Four supports carry a cold tank by its rim, above the shelf of a chiller.

- Height from the drip tray's floor to the underside of the rim: 118 mm.
- Above, rim, spacer and lid make a stack 4.5 mm thick; below, tray and shelf make 3.5 mm. Both have holes of at least 4.3 mm on the support's axis, and both must be held down.
- Around the axis, the tank's wall insulation leaves 8.5 mm and the tray's wall 7.5 mm.
- Load: 25 N each, and 100 N when the unit is set down hard.
- The rim may be at -15 °C with the shelf at 28 °C. The shelf must not sweat.
- Condensate runs round the foot.
- 8,000 a year.

Strength hardly matters here: 100 N on about 100 mm² is 1 MPa. Heat decides the material. A 12 mm acetal rod, 118 mm long, passes 0.3 × 0.000113 / 0.118 × 43 = 0.012 W. A steel one would pass about 2 W and chill the shelf under it. Acetal also does not rust in the condensate.

The diameter leaves 1.5 mm to the tray's wall and 2.5 mm to the insulation.

Both ends are alike, so it can go in either way up: drilled 3.3 mm for a depth of 17 mm and tapped M4 for 14 mm. A 16 mm screw then engages 11.5 mm at the top and 12.5 mm at the foot, about three diameters, which a plastic thread needs. It is turned from rod, with no other features.

The model, in OpenSCAD:

```openscad
// Tank post.

$fn = 96;

SHELF = 185;
TANK_H = 100;
TRAY_T = 2;
FLOOR_FOAM = 9;
TRAY_Z = SHELF + TRAY_T;
TANK_Z = TRAY_Z + 2 * FLOOR_FOAM;
RIM_Z = TANK_Z + TANK_H;
POST_D = 12;
POST_L = RIM_Z - TRAY_Z;
POST_TAPPED = 14;  // M4
POST_DRILLED = 17;
eps = 0.01;

// A blind hole going up from z = 0, wider along its tapped length.
module tapped_hole() {
    translate([0, 0, -eps])
        cylinder(r = 2, h = POST_TAPPED + eps);
    translate([0, 0, -eps])
        cylinder(r = 1.65, h = POST_DRILLED + eps);
}

module post() {
    difference() {
        cylinder(d = POST_D, h = POST_L);
        tapped_hole();
        translate([0, 0, POST_L])
            mirror([0, 0, 1])
                tapped_hole();
    }
}

post();
```
